Standing part of an air-cooled outrunner motor for a large drone propeller; 720 a year. Datum: foot face z = 0, z toward the propeller.
- Mount: plate with a blind 40 mm bore, 9.5 mm deep, and four M5 screws from below on a 52 mm circle, at 45°.
- Three 5.5 mm leads, 7 mm apart, leave through the foot at radius 33 mm, at 0°.
- Stator: bore 84 mm, from z = 26 to 48. Its coils hang down to z = 22 outside radius 47.5 mm.
- Two bearings, 32 × 15 × 9 mm, lower faces at z = 10 and 39. They must hold 270 N of thrust either way, as the motor also hangs upside down.
- The rotor turns above z = 53; its 20 mm hub reaches down to z = 48.
- Torque 15 N·m at peak. The windings' heat must leave by air.
- Dust and spray.

Bearings and stator must share one axis, so the base is turned from 6061-T6 and milled afterwards. One 32 mm H7 bore takes both bearings. A 27 mm lip at the top and a circlip groove under the lower bearing hold thrust both ways.

The bearing tube, 40 mm outside, stands on a 10 mm foot whose 2 mm pilot enters the mount. The foot has four M5 threads and a slot for the leads. An open ring between tube and stator seat lets air rise past the seat.

Six swept spokes, 5 mm wide, join the seat to the foot, and air enters between them. At peak, 15 N·m at 39 mm radius puts 64 N on each. Their thinnest place, 2.7 mm deep just above the foot, sees about 35 MPa. The stator is bonded on, against a 4 mm shoulder at z = 26.

CAD program (CadQuery, mm):

```python
"""Motor base."""

import math
import cadquery as cq

FOOT_D, PILOT_D, PILOT_L, FOOT_PCD, FOOT_T = 76, 40, 2, 52, 10
BASE_D, BASE_CONE, SPOKES, SPOKE_W, SPOKE_SWEEP, SPOKE_IN, SPOKE_H = 92, 24, 6, 5, 40, 33.5, 22
LEAD_SLOT_R = 33
LEAD_SLOT = (21, 7)
STATOR_BORE = 84
STATOR_Z = 26
STATOR_H = 22
BEARING_D = 32
BEARING_W = 9
BEARING_Z = (10, 39)
BEARING_SEAT = 32.01
BASE_H = 51
BORE_CLIP_T = 1.2
BORE_GROOVE = 33.7

BEARING_TOP = BEARING_Z[1] + BEARING_W

SEAT_R, SEAT_TOP = STATOR_BORE / 2 - 0.02, STATOR_Z + STATOR_H  # the stator is bonded on
BASE_FOOT = [(PILOT_D / 2 - 0.4, -PILOT_L), (PILOT_D / 2 - 0.02, 0.4 - PILOT_L), (PILOT_D / 2 - 0.02, 0), (FOOT_D / 2, 0), (FOOT_D / 2, 3), (BASE_D / 2, BASE_CONE)]
BASE_CROWN = [(PILOT_D / 2, BASE_H), (PILOT_D / 2, SEAT_TOP), (SEAT_R - 0.5, SEAT_TOP), (SEAT_R, SEAT_TOP - 0.5), (SEAT_R, STATOR_Z), (BASE_D / 2, STATOR_Z)]
BASE_BORE = [(BEARING_D / 2 + 0.5, -PILOT_L), (BEARING_SEAT / 2, 0.5 - PILOT_L), (BEARING_SEAT / 2, BEARING_TOP), (BEARING_D / 2 - 2.5, BEARING_TOP), (BEARING_D / 2 - 2.5, BASE_H)]
CLIP_PLAY = 0.1

base = (
    cq.Workplane("XZ")
    .polyline(BASE_FOOT + BASE_CROWN[::-1] + BASE_BORE[::-1])
    .close()
    .revolve(360, (0, 0, 0), (0, 1, 0))
)

clip_groove = (
    cq.Workplane("XY", origin=(0, 0, BEARING_Z[0]))
    .circle(BORE_GROOVE / 2)
    .extrude(-(BORE_CLIP_T + CLIP_PLAY))
)

# air way between bearing tube and stator seat
air_way = (
    cq.Workplane("XY", origin=(0, 0, FOOT_T))
    .circle(FOOT_D / 2)
    .circle(PILOT_D / 2)
    .extrude(BASE_H)
)

# between the swept spokes
spoke = (
    cq.Workplane("XY")
    .box(50, SPOKE_W, SPOKE_H, centered=(True, True, False))
    .translate((14, 0, 0))
    .rotate((0, 0, 0), (0, 0, 1), SPOKE_SWEEP)
    .translate((SPOKE_IN, 0, 0))
)
windows = cq.Workplane("XY").circle(BASE_D / 2 + 14).circle(SPOKE_IN).extrude(SPOKE_H)
for k in range(SPOKES):
    windows = windows.cut(spoke.rotate((0, 0, 0), (0, 0, 1), 360 * k / SPOKES))
windows = (
    windows.edges("|Z")
    .filter(lambda e: math.hypot(e.Center().x, e.Center().y) < SPOKE_IN + 1)
    .fillet(4.5)
    .rotate((0, 0, 0), (0, 0, 1), 25)
)

lead_slot = cq.Workplane("XY").center(LEAD_SLOT_R, 0).slot2D(*LEAD_SLOT, angle=90).extrude(FOOT_T)

foot_holes = (
    cq.Workplane("XY")
    .polarArray(FOOT_PCD / 2, 45, 360, 4)
    .circle(5 / 2)
    .extrude(FOOT_T)
)

result = base.cut(clip_groove).cut(air_way).cut(windows).cut(lead_slot).cut(foot_holes)
```
